- Fixed front rail beside a sliding 1U server, indoors; 120,000 a year.
- Datums: chassis side, front post's outer face, unit's centre line.
- Room: 6.5 mm from the chassis at the post; must end within 603 mm behind its face.
- Guides a sliding rail's wings: 34.2 mm over their edges, 3.2 to 4.7 mm from the chassis. Load at the mouth: 116 N.
- A peg block, 1.8 mm thick, lies on the post. Its studs (8.5 x 5.5 mm) are 31.75 mm apart, 14.05 mm from the chassis, beside an 8.6 mm round seat.
- A 17 mm wide latch leaf rises through it 3.8 to 14 mm behind the face; rivets at 58.5 and 71.5 mm.
- Two 5 mm long teeth, reaching 11.6 mm each side, lock with their front faces at 3.2 mm.
- A rear extension's web lies 8.3 mm out. Its stud (shank 4.3 mm, head 6.8 mm) travels from 380.5 to 573.5 mm and must hook in by hand.

The wings need a wall to slide on and something to keep them in, so this is a C-channel, 37 mm high and 4.9 mm thick. Its walls are 34.6 mm apart inside, which leaves 0.2 mm a side. The lips flare at the mouth to lead the wings in.

At 120,000 a year it is stamped from 1.2 mm DC01 in a progressive die and nickel plated. The flange is bent up from the web and pierced for the block's studs and seat.

The latch window is 18 mm wide. Notches widen it to 25 mm over 6 mm of length, so the 5 mm teeth have 1 mm of play.

The slot is 4.5 mm wide between two rims, raised 2 mm to carry the extension's web. Its keyhole lies at 576.5 mm, 3 mm beyond the stud's travel in the rack. The keyhole needs only 5.6 mm of length, because the front and back of the round head pass within the slot's own width. The member ends at 602 mm.

CAD program (FreeCAD, mm):

```python
"""Outer member: x upright from the unit's centre line, y back from the post's outer face,
z outward from the web's inner face, which lies 5.1 from the chassis."""

from math import cos, copysign, radians, sin

import FreeCAD as App
import Part
from FreeCAD import Vector

HOLE_COLUMNS, CHASSIS_W, PEG_PITCH = 465.1, 437, 31.75
DEPTH_MIN, DEPTH_MAX = 650, 839
PEG_Z = (HOLE_COLUMNS - CHASSIS_W) / 2
T, INNER_T = 1.2, 1.5  # sheet of this part, and of the sliding rail's wings
BEND_R = 1.2
TIGHT_R = 0.8
PLAY = 0.2
SLIDE_T = 6.3  # passes between the chassis and the 450 opening
WEB_Z = SLIDE_T - T
OUTER_L, OUTER_W, LIP, TRACK_R, TRACK_START = 602, 37, 2, T / 2, 1
WEB_PLAY, LIP_PLAY = 0.4, 0.6  # with the pegs' float they take up the 1.6 by which the hole columns may stray
TRACK = WEB_PLAY + INNER_T + LIP_PLAY
TRACK_X, LIP_Z = OUTER_W / 2 - T - TRACK_R, WEB_Z - TRACK - T
OUTER_SECTION = [TRACK_X, (-90, TRACK_R), TRACK - 2 * TRACK_R, (-90, TRACK_R), LIP]
FLARE = [0.3, (-14, BEND_R), 2.8]  # the lips run on ahead of the walls and lead the wings in
FLANGE_W, FLANGE_H, FLANGE_R, NECK_W = 42.5, 15.5, 2.5, 31  # within 1U
WINDOW_W, WINDOW_FROM, WINDOW_TO = 18, 3.2, 14
LOCK_W, LOCK_L = 25, 6  # a notch in each side of the front window takes a tooth of the catch
BEAD_W, BEAD_H = 9.5, 2
SLOT_W, KEYHOLE, KEYHOLE_L = 4.5, 7, 5.6
RIM_X = 7  # the long bead outruns a form tool, and is bent up as the slot's two rims, relieved at their ends
SHORT_BEAD_Y, SHORT_BEAD_L, SHORT_BEAD_HOLE_Y = 303, 39, 289
DIMPLE_YS, DIMPLE_D, DIMPLE_HOLE = (22, 38, 90, 119), 8, 4
RIB_X, RIB_Y, RIB_L, RIB_W, RIB_H = 9.5, 50, 64, 1.2, 0.5
NUB_Y, NUB_D = 572, 2.4  # as high as the bead: the extension's web rides on them
BLOCK_T = 1.8
SEAT_D = 8.6  # the peg block's round seat, which stands through the flange
STUD_W = 5.5
STUD_L = 8.5
FIT = 0.2
NECK = [TRACK_START + BLOCK_T - BEND_R, (90, BEND_R), PLAY]  # from the walls to the flange's full width
FRONT_RIVETS = [(0, 58.5), (0, 71.5)]
RIVET_HOLE = 3.1
BRACKET_OUT = 29.5
FOOT_X = 11.8
GUIDE_Y = 240
GUIDE_HEAD = KEYHOLE - PLAY
LATCH_PLAY, GUIDE_HOLD = 2, 3  # of each latched end on the thinnest post; from the keyhole to where the head is held
GUIDE_FROM = DEPTH_MIN - BRACKET_OUT - GUIDE_Y
KEYHOLE_Y = GUIDE_FROM + DEPTH_MAX - DEPTH_MIN + 2 * LATCH_PLAY + GUIDE_HOLD  # beyond the reach of a rail that is latched at both ends
SLOT_FROM, SLOT_TO = GUIDE_FROM - GUIDE_HEAD / 2, KEYHOLE_Y + GUIDE_HOLD + GUIDE_HEAD / 2
BEAD_Y, BEAD_L = (SLOT_FROM + SLOT_TO) / 2, SLOT_TO - SLOT_FROM - 2 * T
RELIEF_YS = (SLOT_FROM + T / 2, SLOT_TO - T / 2)

X, Y, Z = Vector(1, 0, 0), Vector(0, 1, 0), Vector(0, 0, 1)


def joggle(step, angle, radius, t=T):
    """Two opposite bends that offset a sheet by step: the moves, and the length that they span."""
    a, arcs = radians(angle), 2 * radius + t
    slope = (abs(step) - arcs * (1 - cos(a))) / sin(a)
    turn = angle if step > 0 else -angle
    return [(turn, radius), slope, (-turn, radius)], arcs * sin(a) + slope * cos(a)


RIM_STEP, RIM_RUN = joggle(BEAD_H, 45, TRACK_R)
RIM = [*RIM_STEP, RIM_X - RIM_RUN - SLOT_W / 2]


def bent(start, along, moves, t=T):
    """Section of bent sheet from its underside at start: a number is a straight, (angle, inside radius) a bend up."""

    def sides(x, y, heading):
        """The points of the underside and the upper side at a point of the middle line."""
        return [start + along * (x - s * sin(heading)) + Z * (y + s * cos(heading)) for s in (-t / 2, t / 2)]

    x, y, heading = 0, t / 2, 0
    ends, middles = [sides(x, y, heading)], []
    for move in moves:
        if isinstance(move, tuple):
            angle = radians(move[0])
            r = copysign(move[1] + t / 2, angle)
            cx, cy = x - r * sin(heading), y + r * cos(heading)
            half = heading + angle / 2
            middles.append(sides(cx + r * sin(half), cy - r * cos(half), half))
            heading += angle
            x, y = cx + r * sin(heading), cy - r * cos(heading)
        else:
            middles.append(None)
            x, y = x + move * cos(heading), y + move * sin(heading)
        ends.append(sides(x, y, heading))

    def outline(side):
        """The curves of one side, from the start on."""
        return [
            Part.Arc(a[side], middle[side], b[side]) if middle else Part.LineSegment(a[side], b[side])
            for a, middle, b in zip(ends, middles, ends[1:])
        ]

    curves = [
        *outline(0),
        Part.LineSegment(*ends[-1]),
        *reversed(outline(1)),
        Part.LineSegment(*ends[0]),
    ]
    return Part.Face(Part.Wire([curve.toShape() for curve in curves]))


def channel(moves, start, end, t=T):
    """A length of a symmetric section."""
    right, left = [
        bent(Vector(0, start, 0), along, moves, t).extrude(Vector(0, end - start, 0)) for along in (X, -X)
    ]
    return right.fuse(left).removeSplitter()


def rounded(box, radius, axis):
    """The box with its edges along the axis rounded."""
    edges = [e for e in box.Edges if abs(e.tangentAt(e.FirstParameter).dot(axis)) > 0.99]
    return box.makeFillet(radius, edges)


def slot(centre, along, length, width, depth):
    """A round-ended slot of the given overall length, extruded by the vector depth."""
    tip, half = along * (length / 2), along * ((length - width) / 2)
    side = depth.cross(along).normalize() * (width / 2)
    a, b = centre + half + side, centre + half - side
    c, d = centre - half - side, centre - half + side
    curves = [
        Part.Arc(a, centre + tip, b),
        Part.LineSegment(b, c),
        Part.Arc(c, centre - tip, d),
        Part.LineSegment(d, a),
    ]
    return Part.Face(Part.Wire([curve.toShape() for curve in curves])).extrude(depth)


def embossed(part, places, length, width, height):
    """The part with beads or dimples pressed up at 45 degrees; the sizes are those of the top."""
    top, base = width / 2, width / 2 + height
    if length > width:
        reach = (length - width) / 2
        corners = [(-base, 0), (base, 0), (top, height), (-top, height), (-base, 0)]
        section = Part.Face(Part.makePolygon([Vector(x, -reach, z) for x, z in corners]))
        end = Part.makeCone(base, top, height, Vector(0, reach, 0), Z, 180)
        punch = section.extrude(Vector(0, 2 * reach, 0))
        punch = punch.multiFuse([end, end.rotated(Vector(0, 0, 0), Z, 180)]).removeSplitter()
    else:
        punch = Part.makeCone(base, top, height)
    for x, y in places:
        part = part.fuse(punch.translated(Vector(x, y, T))).cut(punch.translated(Vector(x, y, 0)))
    return part


def rack_end(length, rivets):
    """C-channel with the rack flange, the latch window and the leaf's rivet holes."""
    neck = bent(Vector(-NECK_W / 2, TRACK_START, 0), -Y, NECK).extrude(Vector(NECK_W, 0, 0))
    height = FLANGE_H - BEND_R - PLAY
    flange = Part.makeBox(
        FLANGE_W, T, height, Vector(-FLANGE_W / 2, -BLOCK_T - T, T + FLANGE_H - height)
    )
    flange = rounded(flange, FLANGE_R, Y)
    openings = [Part.makeCylinder(SEAT_D / 2 + FIT, T, Vector(0, -BLOCK_T, PEG_Z - WEB_Z), -Y)]
    for x in (-PEG_PITCH / 2, PEG_PITCH / 2):
        centre = Vector(x, -BLOCK_T, PEG_Z - WEB_Z)
        openings.append(slot(centre, Z, STUD_L + FIT, STUD_W + FIT, Vector(0, -T, 0)))
    window = Part.makeBox(WINDOW_W, WINDOW_TO - WINDOW_FROM, T, Vector(-WINDOW_W / 2, WINDOW_FROM, 0))
    window = rounded(window, TIGHT_R, Z)
    rivet_holes = [Part.makeCylinder(RIVET_HOLE / 2, T, Vector(x, y, 0)) for x, y in rivets]
    return (
        channel(OUTER_SECTION, TRACK_START, length)
        .fuse(neck)
        .fuse(flange.cut(openings))
        .cut([window, *rivet_holes])
        .removeSplitter()
    )


rail = rack_end(OUTER_L, FRONT_RIVETS)
rail = embossed(rail, [(0, SHORT_BEAD_Y)], SHORT_BEAD_L, BEAD_W, BEAD_H)
rail = embossed(rail, [(0, y) for y in DIMPLE_YS], DIMPLE_D, DIMPLE_D, BEAD_H)
rail = embossed(rail, [(-RIB_X, RIB_Y), (RIB_X, RIB_Y)], RIB_L, RIB_W, RIB_H)
rail = embossed(rail, [(-FOOT_X, NUB_Y), (FOOT_X, NUB_Y)], NUB_D, NUB_D, BEAD_H)

bead_from = BEAD_Y - BEAD_L / 2
outer = rail.cut(Part.makeBox(2 * RIM_X, BEAD_L, T, Vector(-RIM_X, bead_from, 0)))
for x, along in ((-RIM_X, X), (RIM_X, -X)):
    outer = outer.fuse(bent(Vector(x, bead_from, 0), along, RIM).extrude(Vector(0, BEAD_L, 0)))

reliefs = [slot(Vector(0, y, 0), X, 2 * RIM_X + T, T, Vector(0, 0, T + BEAD_H)) for y in RELIEF_YS]
keyhole = Part.makeBox(
    KEYHOLE, KEYHOLE_L, T + BEAD_H, Vector(-KEYHOLE / 2, KEYHOLE_Y - KEYHOLE_L / 2, 0)
)
keyhole = rounded(keyhole, TRACK_R, Z)
holes = [
    Part.makeCylinder(DIMPLE_HOLE / 2, T + BEAD_H, Vector(0, y, 0))
    for y in (*DIMPLE_YS, SHORT_BEAD_HOLE_Y)
]
lock = Part.makeBox(LOCK_W, LOCK_L, T + BEAD_H, Vector(-LOCK_W / 2, WINDOW_FROM, 0))
lock = rounded(lock, TRACK_R, Z)
outer = outer.cut(reliefs).cut(keyhole).cut(holes).cut(lock)

for x in (-TRACK_X, TRACK_X - LIP):
    lip_start = Vector(x, TRACK_START, LIP_Z - WEB_Z)
    outer = outer.fuse(bent(lip_start, -Y, FLARE).extrude(Vector(LIP, 0, 0)))

result = outer.removeSplitter()
Part.show(result)
```
